On the side away from its output, each leg servo of a walking robot carries a free-turning disc on a small ball bearing. This part fixes the bearing to the servo.
- Bearing: bore 6 mm, width 3 mm. The inner ring is 7.4 mm across its outside; the outer ring starts at 8.6 mm.
- The inner ring rests on a raised seat on the servo's case. On the axis there is an M3 thread, 7 mm deep.
- The disc turns with the outer ring. Its lip has a Ø9 bore and reaches 1 mm beyond the bearing. Another link lies flat on the disc, with a Ø7.6 hole on the axis.
- A landing with the foot slipping sideways loads the bearing with about 110 N radially.
- 36 a year; no room for adjustment.

The inner ring has to be clamped while everything outside it stays free, so this is a small flanged sleeve under one M3 screw. It is turned from 6061 aluminium bar in two chuckings.

The journal is Ø5.98 mm, a slip fit in the 6 mm bore. It is 2.7 ± 0.05 mm long, because a ring of the normal tolerance class may be 0.12 mm narrow. On such a 2.88 mm ring a 2.9 mm journal would bottom on the case and leave the ring loose by 0.02 mm. At 2.7 mm the flange always presses on the ring, with at least 0.13 mm left under the journal. The flange is Ø7.4 × 0.8 mm. It covers the inner ring only, clears the disc's lip by 0.8 mm all round and stays 0.2 mm below the disc's face.

At 110 N the journal, less its chamfer, sees 110 / (6 × 2.4) = 7.6 MPa.

The bore is 3.2 mm, so the cap can sit 0.1 mm off the screw's axis. Only the clamp's friction holds it there, and I accept that for a bearing that carries no torque. A 0.3 mm chamfer leads the journal in.

CAD program (OpenSCAD, mm):

```openscad
// Idler cap.

$fn = 96;

inner_ring_d = 7.4;
// clamps the inner ring to the case; the journal is shorter than the narrowest ring
cap_t = 0.8;
cap_length = 2.7;
cap_journal = 5.98;
cap_bore = 3.2;
lead_in = 0.3;

module cap() {
    rotate_extrude()
        polygon([
            [cap_bore / 2, -cap_length],
            [cap_journal / 2 - lead_in, -cap_length],
            [cap_journal / 2, -cap_length + lead_in],
            [cap_journal / 2, 0],
            [inner_ring_d / 2, 0],
            [inner_ring_d / 2, cap_t],
            [cap_bore / 2, cap_t]
        ]);
}

cap();
```
